A free-running front wheel needs a fixed axle that stands out from its steering knuckle. From the knuckle's outer face, the wheel begins at 2 mm and ends at 9 mm. It runs on two ball bearings of 6 mm bore, whose inner rings are 7.2 mm across and whose outer rings begin right beside them. A 2 mm spacer and a 5 mm collar, both for a 6 mm axle, follow and keep the wheel on. The knuckle is 12 mm wide and 5 mm thick, with a 3.2 mm hole countersunk on its far side for an M3 × 10 screw. The wheel takes shocks of 36 N in its middle plane. The axle may reach 20 mm from the knuckle. Twenty a year, put together with hand tools.

Only one screw holds this axle, so it needs a broad foot. I turn it in brass with a 13 mm flange that sits flat on the knuckle. The wheel tries to tip it with 36 × 5.5 = 198 N mm, which over the 6 mm from the screw to the knuckle's edge, where the flange's seat ends, is 33 N of pull, little for an M3 screw. The thread is 6.5 mm deep; the screw enters 5 mm.

The flange must not rub the outer ring, so a 7.2 mm land stands 0.3 mm proud of it and touches the inner ring alone. The journal is 5.96 mm, a slip fit, and ends at 16.5 mm, half a millimetre past the collar. Next to the land, where the thread hollows it, bending is 36 × 3.5 / 19.4 = 6.5 MPa.

A slot 1 mm wide in the outer end lets a screwdriver hold the axle while the screw is tightened.

The part in CadQuery (millimetres):

```python
"""Stub axle. A screw through the knuckle draws its flange on; a driver in the slot holds it meanwhile."""

import cadquery as cq

FRONT_TRACK = 126
FIT = 0.04  # play of a slip or running fit, taken off the shaft
LEAD_IN = 0.3
PITCH = {2: 0.4, 2.5: 0.45, 3: 0.5}
SHAFT_D = 6
BOSS_W = 7
KINGPIN_Y = 46.5
BLOCK_AT, BLOCK_T = 6, 5  # inner face from the kingpin; thickness
STUB_Y = KINGPIN_Y + BLOCK_AT + BLOCK_T
STUB_L = 16.5
STUB_FLANGE_D, STUB_SHOULDER = 13, FRONT_TRACK / 2 - BOSS_W / 2 - STUB_Y
STUB_LAND_D, STUB_LAND_L = 7.2, 0.3  # bears on the inner ring only
STUB_THREAD_L = 6.5
STUB_SLOT_W, STUB_SLOT_DEPTH = 1, 1.2


def drill_depth(d, thread_length):
    return thread_length + 3 * PITCH[d]


def blind_thread(d, length):
    """A tapped hole below z = 0, with the rest of its drilled core."""
    core = cq.Workplane("XY").circle((d - PITCH[d]) / 2).extrude(-drill_depth(d, length))
    return cq.Workplane("XY").circle(d / 2).extrude(-length).union(core)


thread = blind_thread(3, STUB_THREAD_L)
slot = (
    cq.Workplane("XY")
    .box(SHAFT_D, STUB_SLOT_W, STUB_SLOT_DEPTH, centered=(True, True, False))
    .translate((0, 0, STUB_L - STUB_SLOT_DEPTH))
)
stub = (
    cq.Workplane("XY")
    .circle(STUB_FLANGE_D / 2)
    .extrude(STUB_SHOULDER - STUB_LAND_L)
    .union(cq.Workplane("XY").circle(STUB_LAND_D / 2).extrude(STUB_SHOULDER))
    .union(cq.Workplane("XY").circle((SHAFT_D - FIT) / 2).extrude(STUB_L))
    .faces("<Z or >Z")
    .edges()
    .chamfer(LEAD_IN)
    .cut(thread.rotate((0, 0, 0), (1, 0, 0), 180))
    .cut(slot)
)

result = stub
```
